In a robot vacuum the dust bin drops into a well, and its filter outlet must seal against a fixed air duct. This gasket sits on the duct.

Datum: the duct's flat face, at the gasket's centre; y is up, z points to the bin. The duct's mouth is 114.8 x 38 mm, centred at y -1.7, and the face round it is flat and free for 129 x 49 mm. The bin's wall stands at z 2.1 at mid-height and leans by 0.6 degrees, so the gap grows toward the bottom. The filter opening in it is 121.3 x 37.3 mm, centred at y 1.

The bin slides in from above, along that wall, with rounded lower edges, and comes out every few days. Suction behind the seal reaches 4,000 Pa. It lifts out by hand, so drag must stay low. 300,000 a year.

A solid foam or rubber frame would have to be squeezed, and the bin slides across it, so it would drag and roll up. I use a thin lip instead, which only has to touch.

The lip is about 0.85 mm thick and flares outward at 60 degrees. The outside air then pushes it onto the bin when the fan pulls, so it needs little preload: its free tip stands 0.5 mm beyond the bin's wall. The tip is cut to the same 0.6 degree lean, so this bend is equal at top and bottom. Its outline, about 125 by 45 mm, surrounds the filter opening on all sides.

A flange 1 mm thick, 126 by 47.4 mm outside, leaves at least 2.8 mm of width to glue to the duct. Its opening of 115 by 37 mm is nearly the size of the duct's mouth and covers 2.4 mm of its lower edge.

EPDM keeps its spring after long bending. The gasket is press-moulded, with two jaws that form the groove under the lip.

The part in CadQuery (millimetres):

```python
"""Filter gasket."""

import math
import cadquery as cq

DRAFT = 0.6
BIN_Y = (2, 93)
BIN_TOP = 74
FILTER_GASKET = (122, 41.4, 3)
FILTER_GASKET_Z = 46
LIP_FLARE = 60
DUCT_Y = 94.8
FAR = 200


def patch(wide, long, r):
    """A rectangle with rounded corners."""
    return cq.Sketch().rect(wide, long).vertices().fillet(r)


def lip_face():
    """All that lies behind the tip of the filter gasket's lip, which leans as the bin's wall does and is bent 0.5 by it."""
    tip = lambda y: DUCT_Y - BIN_Y[1] + (BIN_TOP - FILTER_GASKET_Z - y) * math.tan(math.radians(DRAFT)) + 0.5
    return (
        cq.Workplane("YZ")
        .polyline([(-60, -30), (60, -30), (60, tip(60)), (-60, tip(-60))])
        .close()
        .extrude(FAR, both=True)
    )


def make_filter_gasket():
    """A thin lip that flares outward, so that the suction presses it on the bin."""
    wide, high, deep = FILTER_GASKET
    base = cq.Workplane("XY", origin=(0, 0, 1))
    lip = base.placeSketch(patch(wide, high, 3)).extrude(deep - 1, taper=-LIP_FLARE)
    inside = base.placeSketch(patch(wide - 3.4, high - 3.4, 1.3)).extrude(deep - 1, taper=-LIP_FLARE)
    blunt = (
        cq.Workplane("XY", origin=(0, -0.25, 1))
        .placeSketch(patch(wide + 2.8, high + 3.2, 4.5))
        .extrude(deep - 1)
    )
    lip = lip.cut(inside).intersect(blunt)  # a blunt tip

    flange = cq.Workplane("XY").placeSketch(patch(wide + 4, high + 6, 3)).extrude(1)
    opening = cq.Workplane("XY").placeSketch(patch(wide - 7, high - 4.4, 1)).extrude(1)
    return flange.cut(opening).union(lip).intersect(lip_face())


result = make_filter_gasket()
```
